Between the folding joint and the motor of a spraying quadcopter's arm runs this part, with three leads in an 11 mm bundle inside it. Taking the joint's face as datum, it is bonded into a 35.1 mm bore from 15 to 71 mm, where an M2.5 set screw comes down from above at 56 mm; a hose clip is bonded round it from 71 to 77 mm, and it is clamped in a 35 mm bore from 252 to 292 mm, where a 3 mm dowel stands up from below at 272 mm and must set both its length and its rotation. The motor, 340 mm out, pushes up with 116 N; sag and twist tilt the thrust, so the part should be stiff as well as light. Pesticide mist surrounds it, and the yearly need is 800.

Both seats ask for a round section of 35 mm, which leaves only the wall and the material to choose. Drawn 6061-T6 tube with a 1.5 mm wall carries the 116 × 0.269 = 31 N m at the mouth of the bonded seat with 25 MPa. Over that length the motor's end sags by only 0.5 mm, and the 32 mm bore leaves plenty of room for the leads.

The tube is sawn to 277 mm and fills the space from 15 to 292 mm. It needs just two holes. One, 2.55 mm, lies on top for the tip of the set screw. The other, 3.03 mm, lies underneath and slips over the dowel with little play, since it sets the angle of the thrust. Both are drilled in one jig, so that they stand exactly opposite each other.

The ends and holes are brushed free of burrs inside and out, because the leads are drawn past them, and the tube is anodised.

The model, in build123d:

```python
"""Outer tube. z runs toward the motor from the end in the joint, which lies 15 mm from the joint's face, and x points up."""

from build123d import *

HINGE_R = 350
MOTOR_R = 690
TUBE_D = 35
TUBE_WALL = 1.5
DOWEL_TUBE_HOLE = 3.03
END_WALL = 15
SET_SCREW_AT = 56
SET_SCREW_HOLE = 2.55
TUBE_END = -48
POD_DOWEL_X = -68
UP = (Align.CENTER, Align.CENTER, Align.MIN)


def rod(d, at, along, length, mode=Mode.ADD):
    add(Solid.make_cylinder(d / 2, length, Plane(at, z_dir=along)), mode=mode)


def hole(d, at, along, depth):
    rod(d, at, along, depth, Mode.SUBTRACT)


def make_ring(d, bore, length):
    with BuildPart() as ring:
        Cylinder(d / 2, length, align=UP)
        Hole(bore / 2)
    return ring.part


OUTER_L = MOTOR_R + TUBE_END - HINGE_R - END_WALL
POD_DOWEL_AT = MOTOR_R + POD_DOWEL_X - HINGE_R - END_WALL
length = OUTER_L
dowel_at = POD_DOWEL_AT

with BuildPart() as tube:
    add(make_ring(TUBE_D, TUBE_D - 2 * TUBE_WALL, length))
    hole(SET_SCREW_HOLE, (0, 0, SET_SCREW_AT - END_WALL), (1, 0, 0), TUBE_D)
    hole(DOWEL_TUBE_HOLE, (0, 0, dowel_at), (-1, 0, 0), TUBE_D)

result = tube.part
```
